Between the steel sill and the steel crown of a robot's cabinet, 315 mm apart, an upright behind each side's front edge has to hold a fixed panel and keep a door shut. Heights count from the sill. The panel lies flat on the upright and brings two M4 studs, at 91 and 291 mm. A round magnet, 15 mm across with an 18 mm collar behind, holds the steel door at 31 mm with a pull of 30 N; its face must be level with the upright's. Studs and magnet share one vertical line. The panel has to be shifted a little to even out its seams. The frame is painted after welding, before the magnet is glued in. Dry indoor use. The yearly need is 200, half for each side of the cabinet.

Rolled angle, 30 x 30 x 3 mm in S235, gives a flat face for the panel and a second leg for stiffness. It is sawn to 315 mm and welded at both ends; the drill does the rest, with a reamer after it in the magnet's hole.

The holes lie 19 mm from the angle's corner. There the magnet's 18 mm collar clears the other leg by 7 mm and stays 2 mm inside the free edge, and a spanner still reaches the M4 nuts.

Stud holes are 5.2 mm, which lets the panel move 0.6 mm each way before the nuts are tightened. The magnet's hole is 15.03 mm, a close fit for adhesive. All three holes are plugged while the frame is painted: a coat 0.06 mm thick would narrow the magnet's to 14.91 mm, and the magnet would not go in. The collar sits behind the leg, so the door's pull bears on steel and not on the glue. Turned half round, the same piece serves the other side.

The part in FreeCAD (millimetres):

```python
"""Front post. An angle; the panel lies against its face y = 0."""

import FreeCAD as App
import Part
from FreeCAD import Vector

CARRIER_TOP = 435
DECK_TOP = 770
DECK_T = 10
SILL_T = 4
FRAME_T = 6
SILL_TOP, DECK_Z = CARRIER_TOP + SILL_T, DECK_TOP - DECK_T
FRAME_Z = DECK_Z - FRAME_T
ANGLE = 30
ANGLE_T = 3
SIDE_POSTS = (-445, 0, 445)
STUD_IN = 19
UPPER_STUDS = {-445: (530, 730), 0: (720,), 445: (720,)}
DOOR_MAGNETS = {-445: (470,), 0: (470, 650), 445: (470, 650)}

POST_H = FRAME_Z - SILL_TOP
STUD_HOLE = 5.2
MAGNET_SEAT = 15.03
studs = UPPER_STUDS[SIDE_POSTS[0]]
magnets = DOOR_MAGNETS[SIDE_POSTS[0]]

points = [(0, 0), (ANGLE, 0), (ANGLE, ANGLE_T), (ANGLE_T, ANGLE_T), (ANGLE_T, ANGLE), (0, ANGLE)]
outline = Part.makePolygon([Vector(x, y, 0) for x, y in points + points[:1]])
post = Part.Face(outline).extrude(Vector(0, 0, POST_H))

for d, heights in ((STUD_HOLE, studs), (MAGNET_SEAT, magnets)):
    for z in heights:
        hole = Part.makeCylinder(d / 2, ANGLE_T, Vector(STUD_IN, 0, z - SILL_TOP), Vector(0, 1, 0))
        post = post.cut(hole)

result = post
Part.show(result)
```
